A truck's steered motor is fed by two cables that lie in a coil, and this bracket holds the clamp at the coil's fixed end, 200 times a year. It hangs on the front of an upright bulkhead by two M5 screws, one 22 mm above the other; taking the upper screw and the bulkhead's face as datum, the clamp's seat is level and 22 mm above, its middle is 67 mm in front, straight ahead of the screws, and its two M5 screws, from below, are 56 mm apart in the line that runs away from the bulkhead. The clamp's foot is 72 mm long in that line and 20 wide. Its two cables run sideways, 14 mm above the seat, one 14 mm nearer the bulkhead than the clamp's middle and one 14 mm farther out, and they tug at it with up to 50 N as the wheel steers, indoors and dry.

A clamp held out from a wall needs a shelf and a foot, so one bend in a strip does the job. The strip is 3 mm S235, 40 mm wide, laser cut, bent once with a 3 mm inner radius, and zinc plated.

The farther cable lies 81 mm in front of the upper screw and 36 mm above it, so the 50 N tug has a lever of at most √(81² + 36²) = 89 mm and gives at most 4.4 N m. In the section through that screw's hole, 34.5 x 3 mm, that is 4400 / (34.5 x 3²/6) = 85 MPa, and S235 yields at 235 MPa, so no gusset is needed.

The shelf reaches 107 mm from the bulkhead, 4 mm past the clamp's end, so the whole foot is supported. The width leaves 10 mm on each side of the clamp. The foot hangs down 56 mm from the seat, which puts its edge 12 mm below the lower screw's middle. All four holes are 5.5 mm, which gives the M5 screws a little room to line up.

CAD program (FreeCAD, mm):

```python
"""Cable bracket. On the bulkhead; it holds the fixed end of the cable coil.

Drawn where it stands in the truck: the upper screw meets the bulkhead's face at (-110, -38, 604); -y points ahead, away from the bulkhead, and z up."""

import math
import FreeCAD as App
import Part
from FreeCAD import Vector


def grid(xs, ys):
    return [(x, y) for x in xs for y in ys]


CLEAR = {3: 3.4, 4: 4.5, 5: 5.5, 6: 6.6, 8: 9, 10: 11, 12: 13.5, 16: 17.5}  # ISO 273 clearance holes
BULKHEAD_REAR, BULKHEAD_T = -28, 10
BULKHEAD_FRONT = BULKHEAD_REAR - BULKHEAD_T
STEER_Y = -185
GLANDS = grid((-14, 14), (78,))
CLAMP_BOLTS = grid((-28, 28), (0,))
COIL_R = 66
COIL_CLAMP_X, COIL_CLAMP_Y, COIL_CLAMP_Z = -110, STEER_Y + COIL_R + GLANDS[1][0], 626
COIL_BOLTS = grid((COIL_CLAMP_X,), (582, 604))
BRACKET_T = 3


def point(y, z):
    """A point on the bracket's low-x side."""
    return Vector(COIL_CLAMP_X - 20, y, z)


# Section of bent sheet: the inner bend radius equals the thickness
inner, outer = BRACKET_T, 2 * BRACKET_T
bend_y, bend_z = BULKHEAD_FRONT - outer, COIL_CLAMP_Z - outer
bottom, tip = COIL_BOLTS[0][1] - 12, COIL_CLAMP_Y - 40
diagonal = math.sqrt(0.5)

p1 = point(BULKHEAD_FRONT, bottom)
p2 = point(BULKHEAD_FRONT, bend_z)
p3 = point(bend_y, COIL_CLAMP_Z)
p4 = point(tip, COIL_CLAMP_Z)
p5 = point(tip, COIL_CLAMP_Z - BRACKET_T)
p6 = point(bend_y, COIL_CLAMP_Z - BRACKET_T)
p7 = point(BULKHEAD_FRONT - BRACKET_T, bend_z)
p8 = point(BULKHEAD_FRONT - BRACKET_T, bottom)
outer_middle = point(bend_y + outer * diagonal, bend_z + outer * diagonal)
inner_middle = point(bend_y + inner * diagonal, bend_z + inner * diagonal)

section = Part.Wire([
    Part.LineSegment(p1, p2).toShape(),
    Part.Arc(p2, outer_middle, p3).toShape(),
    Part.LineSegment(p3, p4).toShape(),
    Part.LineSegment(p4, p5).toShape(),
    Part.LineSegment(p5, p6).toShape(),
    Part.Arc(p6, inner_middle, p7).toShape(),
    Part.LineSegment(p7, p8).toShape(),
    Part.LineSegment(p8, p1).toShape(),
])
bracket = Part.Face(section).extrude(Vector(40, 0, 0))

# Holes, with 1 mm to spare at each end
holes = [Part.makeCylinder(CLEAR[5] / 2, BRACKET_T + 2, Vector(x, BULKHEAD_FRONT - BRACKET_T - 1, z), Vector(0, 1, 0))
         for x, z in COIL_BOLTS]
holes += [Part.makeCylinder(CLEAR[5] / 2, BRACKET_T + 2, Vector(COIL_CLAMP_X, COIL_CLAMP_Y + along, COIL_CLAMP_Z - BRACKET_T - 1))
          for along, _ in CLAMP_BOLTS]

result = bracket.cut(holes)
Part.show(result)
```
